- Main body of a crimping applicator: guides the slide and carries anvils, strip track and feed lever.
- Datum: the ram's axis; heights from the underside of the 6 mm base on which the body stands. The base's top spans 66.5 mm left to 27.5 mm right, with clamps beyond.
- Slide: 28 mm square, on the axis, 30 mm stroke; its top is at 135.7 mm when down. It goes in from the front.
- A 9 mm thick arm leaves the slide to the left, 3 to 12 mm behind the axis; beside the slide its underside comes down to 95 mm.
- Anvils: 30 mm wide, on the base, backs 3 mm in front of the axis, centred at assembly.
- Track: underside at 26 mm, coming from the left.
- Feed lever: pivot 52 mm left, 146 mm up; its back is 24 mm behind the axis.
- Feed spring's rod: M5, into the left side, 31 mm behind the axis and 98 mm up.
- On the right side: a wire stop on two M4 screws, 10 and 23 mm behind the axis and 68 mm up, and a scrap guide on two M3 screws, 21.5 and 28.5 mm in front of the axis and 11.5 mm up.
- On the front: two M4 holes for a wire rest, 21 mm to each side and 17 mm up.
- 20 kN goes from slide through anvils into the base, 5 mm off the axis.
- 600 a year.

The crimping force bypasses the body, which only has to guide. With 20 kN acting 5 mm off the axis, the slide tilts with 100 N m. A channel 67 mm long turns that into a pair of forces of about 1.5 kN.

Foot, column, slide housing and the lever's ear stick out in different directions. A solid block would weigh about 9 kg for a part of under 3 kg, so I cast it in steel by the lost-wax process. The sole, channel, anvil pocket, track seat and lever boss get 1 mm of stock and are milled.

The channel is open to the front for the slide, with tapped faces beside it for keepers. An 11 mm slot in its left wall, open at the top, lets the slide's arm go down.

The anvil pocket is 30.2 mm wide, which leaves room to centre the anvils. The body is 93 mm wide and so stays half a millimetre inside the base's top edges. A pocket in the back, 34 x 56 mm, saves metal and leaves 14 mm behind the channel.

The model, in CadQuery:

```python
"""Applicator body."""

import cadquery as cq

TIGHT = 0.02  # interference of a press fit
SMALL_PIN = 3
SHUT_ADJUST = 5
BUTTON_H = 8
NECK_H = 8
T_SLOT_FLOOR = -NECK_H - BUTTON_H
BASE_T = 6
SHUT_HEIGHT = 119.7  # OTP applicator: from the seat to the floor of the slide's T-slot, at bottom dead centre
SLIDE_SHUT = SHUT_HEIGHT - T_SLOT_FLOOR  # the slide's top there
BODY_X, BODY_FRONT, BODY_FACE, WING_BACK, BODY_BACK = (-66, 27), -34, 26, 36, 46
TRACK_Z, GUIDE_BLOCK_Z = 26, (62, 129)
BODY_STOCK, BODY_ROUND, DECK_BACK, ANVIL_PLAY = 1, 1.5, 24.4, 0.1
BASE_SCREWS = [(-55, -22), (-55, 22), (10, 32)]
BODY_POCKET, BODY_POCKET_Y, BODY_POCKET_Z = (34, 56), 28, 93
BODY_TAPPED = {4: 12, 6: 15}  # depth by thread
SLIDE_HALF = 14
KEEPER_SCREW_X, KEEPER_SCREW_Z = 21.5, (71, 118)
PIVOT, EAR_R = (-52, 146), 14
PIVOT_THREAD = 8
PIVOT_BOSS = 20
STRIP_Z = 33
CONDUCTOR_Y = (-7, -3)
ANVIL_HALF, ANVIL_SCREWS, REST_SCREWS = 15, [(-10, 17), (10, 17)], [(-21, 17), (21, 17)]
STOP_SCREWS = [(10, 68), (23, 68)]
STOP_SCREW_DEEP = 10
SCRAP_SCREWS, SCRAP_SCREW_DEEP = [(-28.5, 11.5), (-21.5, 11.5)], 9
TRACK_SCREWS = [(-34, -5), (-34, 6)]
TRACK_PINS = [(-48.5, y) for y in (-11, 19)]
TRACK_PIN_L = 10
TRACK_PIN_OUT = 2
ROD_D = 5
ROD_Y = 31
ROD_Z = 98
BRACKET_Y = (3, 12)
BRACKET_Z = (-36, -22)
LEVER_Y = (14, 24)


def block(xs, ys, zs):
    return cq.Workplane(origin=(xs[0], ys[0], zs[0])).box(
        xs[1] - xs[0], ys[1] - ys[0], zs[1] - zs[0], centered=False
    )


def is_sharp(part, edge):
    """Whether the two faces at an edge meet at an angle."""
    normals = [
        face.normalAt(edge.positionAt(0.5))
        for face in part.faces().vals()
        if any(edge.isSame(other) for other in face.Edges())
    ]
    return normals[0].dot(normals[-1]) < 0.99


def body_casting():
    """Investment casting, with stock on the sole, the seats, the lever's boss and the slide's channel."""
    half, (low, top), sole, deck = BODY_X[1], GUIDE_BLOCK_Z, BASE_T - BODY_STOCK, TRACK_Z + BODY_STOCK
    face, channel, pocket = -SLIDE_HALF - BODY_STOCK, SLIDE_HALF - BODY_STOCK, ANVIL_HALF - BODY_STOCK

    # Column and slide housing
    column = (
        cq.Workplane("YZ", origin=(-half, 0, 0))
        .polyline([(BODY_FACE, sole), (BODY_BACK, sole), (BODY_BACK, top - 40), (WING_BACK + 4, top), (face, top),
                   (face, low), (BODY_FACE, low)])
        .close()
        .extrude(2 * half)
        .edges("|X")
        .edges(cq.selectors.NearestToPointSelector((0, BODY_BACK, top - 40)))
        .fillet(10)
    )
    # The wing, with the ear for the feed lever
    wing = (
        cq.Workplane("XZ", origin=(0, BODY_FACE, 0))
        .polyline([(BODY_X[0], sole), (-half, sole), (-half, top), (PIVOT[0] + EAR_R, top),
                   (PIVOT[0] + EAR_R, PIVOT[1]), (BODY_X[0], PIVOT[1])])
        .close()
        .extrude(BODY_FACE - WING_BACK)
        .edges("|Y")
        .edges(cq.selectors.NearestToPointSelector((PIVOT[0] + EAR_R, (BODY_FACE + WING_BACK) / 2, top)))
        .fillet(4)
    )
    ear = (
        cq.Workplane("XZ", origin=(0, BODY_FACE, 0))
        .pushPoints([PIVOT])
        .circle(EAR_R)
        .extrude(BODY_FACE - WING_BACK)
    )
    foot = block(BODY_X, (BODY_FRONT, BODY_FACE), (sole, deck))  # the foot
    core = (
        cq.Workplane("XZ", origin=(0, BODY_POCKET_Y, 0))
        .center(0, BODY_POCKET_Z)
        .rect(*BODY_POCKET)
        .extrude(BODY_POCKET_Y - BODY_BACK)
        .edges("|Y")
        .fillet(8)
    )
    casting = column.union(wing).union(ear).union(foot).cut(core)  # cores out the back
    casting = casting.edges().filter(lambda edge: is_sharp(casting, edge)).fillet(BODY_ROUND)

    boss_front = LEVER_Y[1] - BODY_STOCK
    boss = (
        cq.Workplane("XZ", origin=(0, boss_front, 0))
        .pushPoints([PIVOT])
        .circle(PIVOT_BOSS / 2)
        .extrude(boss_front - BODY_FACE)
    )
    casting = (
        casting.union(boss)
        .edges(cq.selectors.NearestToPointSelector((PIVOT[0], BODY_FACE, PIVOT[1])))
        .fillet(BODY_ROUND)
    )

    slide_channel = block((-channel, channel), (face, channel), (low - 4, top)).edges("|Z and >Y").fillet(2)
    anvil_pocket = (
        block((-pocket, pocket), (BODY_FRONT, CONDUCTOR_Y[1] - BODY_STOCK), (sole, deck))
        .edges("|Z and >Y")
        .fillet(2)
    )
    scrap_slope = (
        cq.Workplane("XZ", origin=(0, BODY_FRONT, 0))
        .polyline([(half - 7, deck), (half, deck), (half, deck - 5)])
        .close()
        .extrude(BODY_FRONT - DECK_BACK)
    )
    return casting.cut(slide_channel).cut(anvil_pocket).cut(scrap_slope)


def bracket_way():
    """The slot in the channel's left wall, in which the slide's arm goes down."""
    width, low = BRACKET_Y[1] - BRACKET_Y[0] + 2, SLIDE_SHUT + BRACKET_Z[0] - SHUT_ADJUST - 3
    return (
        cq.Workplane("YZ", origin=(-BODY_X[1], 0, 0))
        .center(sum(BRACKET_Y) / 2, GUIDE_BLOCK_Z[1])
        .slot2D(2 * (GUIDE_BLOCK_Z[1] - low), width, 90)
        .extrude(BODY_X[1] - SLIDE_HALF)
    )


half, deep = BODY_X[1], BODY_TAPPED[4]
anvil = ANVIL_HALF + ANVIL_PLAY
keeper_screws = [(x, z) for x in (-KEEPER_SCREW_X, KEEPER_SCREW_X) for z in KEEPER_SCREW_Z]
pin_floor = TRACK_Z + TRACK_PIN_OUT - TRACK_PIN_L

body = (
    body_casting()
    .cut(block(BODY_X, (BODY_FRONT, BODY_BACK), (0, BASE_T)))
    .cut(block((-half, half), (BODY_FRONT, -SLIDE_HALF), GUIDE_BLOCK_Z))
    .cut(block((-SLIDE_HALF, SLIDE_HALF), (-SLIDE_HALF, SLIDE_HALF), GUIDE_BLOCK_Z))
    .cut(block((-anvil, anvil), (BODY_FRONT, CONDUCTOR_Y[1]), (BASE_T, STRIP_Z)))
    .cut(block(BODY_X, (BODY_FRONT, DECK_BACK), (TRACK_Z, STRIP_Z)))
    .cut(bracket_way())
)

# Holes along Y
body = (
    body
    .cut(cq.Workplane("XZ", origin=(0, CONDUCTOR_Y[1], 0)).pushPoints(ANVIL_SCREWS).circle(4 / 2).extrude(-deep))
    .cut(cq.Workplane("XZ", origin=(0, BODY_FRONT, 0))
         .pushPoints(REST_SCREWS).circle(4 / 2).extrude(-deep))  # for a wire rest
    .cut(cq.Workplane("XZ", origin=(0, -SLIDE_HALF, 0)).pushPoints(keeper_screws).circle(4 / 2).extrude(-deep))
)

# Holes along Z
body = (
    body
    .cut(cq.Workplane(origin=(0, 0, BASE_T)).pushPoints(BASE_SCREWS).circle(6 / 2).extrude(BODY_TAPPED[6]))
    .cut(cq.Workplane(origin=(0, 0, TRACK_Z - deep)).pushPoints(TRACK_SCREWS).circle(4 / 2).extrude(deep))
    .cut(cq.Workplane(origin=(0, 0, pin_floor))
         .pushPoints(TRACK_PINS).circle((SMALL_PIN - TIGHT) / 2).extrude(TRACK_Z - pin_floor))
)

# The feed lever's pivot
body = (
    body
    .cut(cq.Workplane("XZ", origin=(0, LEVER_Y[0], 0))
         .pushPoints([PIVOT]).circle(EAR_R).extrude(LEVER_Y[0] - LEVER_Y[1]))  # faces the lever's boss
    .cut(cq.Workplane("XZ", origin=(0, LEVER_Y[1], 0))
         .pushPoints([PIVOT]).circle(PIVOT_THREAD / 2).extrude(LEVER_Y[1] - WING_BACK))
)

# Holes along X
body = (
    body
    .cut(cq.Workplane("YZ", origin=(half, 0, 0)).pushPoints(STOP_SCREWS).circle(4 / 2).extrude(-STOP_SCREW_DEEP))
    .cut(cq.Workplane("YZ", origin=(half, 0, 0)).pushPoints(SCRAP_SCREWS).circle(3 / 2).extrude(-SCRAP_SCREW_DEEP))
    .cut(cq.Workplane("YZ", origin=(BODY_X[0], 0, 0)).pushPoints([(ROD_Y, ROD_Z)]).circle(ROD_D / 2).extrude(deep))
)

result = body
```
